The clear cover of a centrifuge rotor needs a knob that also houses its catch. Heights are from the cover's top face, which is flat to 20 mm radius.

The cover is 2 mm thick. It has two slots, 8.2 × 1.9 mm, centred 9 mm either side of the axis. Below it, stay within 11.4 mm radius and 6 mm depth. An 11 mm pin rises through the middle to 8.5 mm, and a hexagon driver must reach it from above.

The catch is a plate 4 mm thick and 15.8 mm wide. It runs from 7.2 mm behind the axis to 11 mm in front, where a 10 mm wide button continues out to 22.5 mm. Pressed, it slides back 2.2 mm against a spring 4 mm thick and 9 mm long. It weighs 1.2 g, centred 6.4 mm towards the button, and needs balancing at 13,300 rpm.

Users lift the closed rotor, about 10 N, by this knob. It is autoclaved at 121 °C and wiped with ethanol. Yearly need: 4,000.

Guides, stops and spring seat are in one PPSU moulding, a plastic that stands steam and is tough enough for snap legs. The body is 38 mm across with a 1.8 mm roof.

Inside, 4.25 mm of height and guides 16.1 mm apart let the catch slide freely. Two shoulders stop it at rest; at speed they also take its pull of 0.0012 × 0.0064 × 1,393² = 15 N. Two walls beside the spring's 4.4 mm channel stop it after 2.2 mm. Six ribs opposite the button help to balance its weight.

Two legs snap through the cover's slots, and their barbs reach 0.45 mm under it. Each leg is 1.23 mm thick at the root and 6.45 mm long to the barb, so fitting strains it by 1.5 × 1.23 × 0.45 / 6.45² = 2.0%. Windows in the roof above the barbs let the mould form them without slides.

The 11.4 mm hole in the middle clears the pin and lets the driver in. A collar round it rises about level with the pin's end.

The model, in CadQuery:

```python
"""Knob."""

from math import radians, tan
import cadquery as cq

SIDES = (1, -1)
SHUT_OFF = 3.5
SPRING_OUTER, SPRING_FITTED = 4, 9
COVER_T = 2
CATCH_T = 4
CATCH_TRAVEL = 2.2
CATCH_TAIL = -7.2
CATCH_SHOULDER = 11
KNOB_R, KNOB_ROOM, KNOB_LEG_Y, KNOB_LEG_W, KNOB_BARB, CATCH_W = 19, CATCH_T + 0.25, 8.7, 8, -COVER_T - 0.2, 15.8
KNOB_TOP_R = KNOB_R - 0.4
PIN_D = 11


def turned(*profile):
    """A solid of revolution about z from (r, z) corners."""
    return cq.Workplane("XZ").polyline(profile).close().revolve(360, (0, 0, 0), (0, 1, 0))


def knob_windows():
    """Over the barbs, so that they mould without a slide."""
    rise = 14
    draft, lean = (rise * tan(radians(angle)) for angle in (0.6, SHUT_OFF))
    return (
        cq.Workplane("XY", origin=(0, KNOB_LEG_Y + 1.8, KNOB_BARB))
        .rect(KNOB_LEG_W, 1.2)
        .workplane(offset=rise)
        .center(0, (lean - draft) / 2)
        .rect(KNOB_LEG_W + 2 * lean, 1.2 + draft + lean)
        .loft(ruled=True)
        .mirror("XZ", union=True)
    )


def rib(x, y, length, width):
    """A drafted rib under the knob's top, from its low corner."""
    return (
        cq.Workplane("XY", origin=(0, 0, KNOB_ROOM))
        .moveTo(x, y)
        .rect(length, width, centered=False)
        .extrude(0.4 - KNOB_ROOM, taper=0.6)
    )


room, seat = KNOB_ROOM, CATCH_TAIL - SPRING_FITTED
knob = turned(
    (KNOB_R - 1.8, 0), (KNOB_R, 0), (KNOB_TOP_R, room + 1), (KNOB_TOP_R - 0.8, room + 1.8),
    (7.7, room + 1.8), (7.2, room + 4.2), (PIN_D / 2 + 0.2, room + 4.2),
    (PIN_D / 2 + 0.3, room), (KNOB_R - 1.9, room),
)
lean = room / tan(radians(88.5))
knob = knob.cut(
    cq.Workplane("YZ", origin=(CATCH_SHOULDER, 0, 0))
    .polyline([(-5.3, 0), (5.3, 0), (5.3 - lean, room), (-5.3 + lean, room)])
    .close()
    .extrude(KNOB_R)
)

# guides and stops of the catch, and the spring's channel
stop, guide = CATCH_SHOULDER + 1.3, (CATCH_W + 0.3) / 2
tail, channel = CATCH_TAIL - CATCH_TRAVEL, (SPRING_OUTER + 0.4) / 2
ribs = (
    rib(stop - 6.5, guide, 6.5, 9.4 - guide)
    .union(rib(CATCH_SHOULDER, 5.2, 1.3, 4.2))
    .union(rib(tail - 8, channel, 8, 3.5 - channel))
)
for y in (5.6, 8.6, 11.6):
    ribs = ribs.union(rib(tail - 8.3, y - 0.9, 8, 1.8))  # ribs that balance the catch's button
ribs = ribs.mirror("XZ", union=True).union(rib(tail - 8, -3.5, seat - tail + 8, 7))
knob = knob.union(ribs.intersect(cq.Workplane("XY").circle(KNOB_R - 1).extrude(room)))

# snap legs
legs = cq.Workplane("XY", origin=(0, 0, room)).rect(KNOB_LEG_W, 2 * KNOB_R).extrude(-10, taper=0.6)
y = KNOB_LEG_Y
hooks = (
    cq.Workplane("YZ")
    .polyline([
        (y - 0.1, room), (y + 0.1, KNOB_BARB - 2), (y + 1, KNOB_BARB - 2), (y + 1.7, KNOB_BARB - 0.5),
        (y + 1.7, KNOB_BARB), (y + 1.2, KNOB_BARB), (y + 1.2, room),
    ])
    .close()
    .extrude(KNOB_LEG_W, both=True)
    .mirror("XZ", union=True)
)
knob = knob.union(hooks.intersect(legs)).cut(knob_windows())

result = knob
```
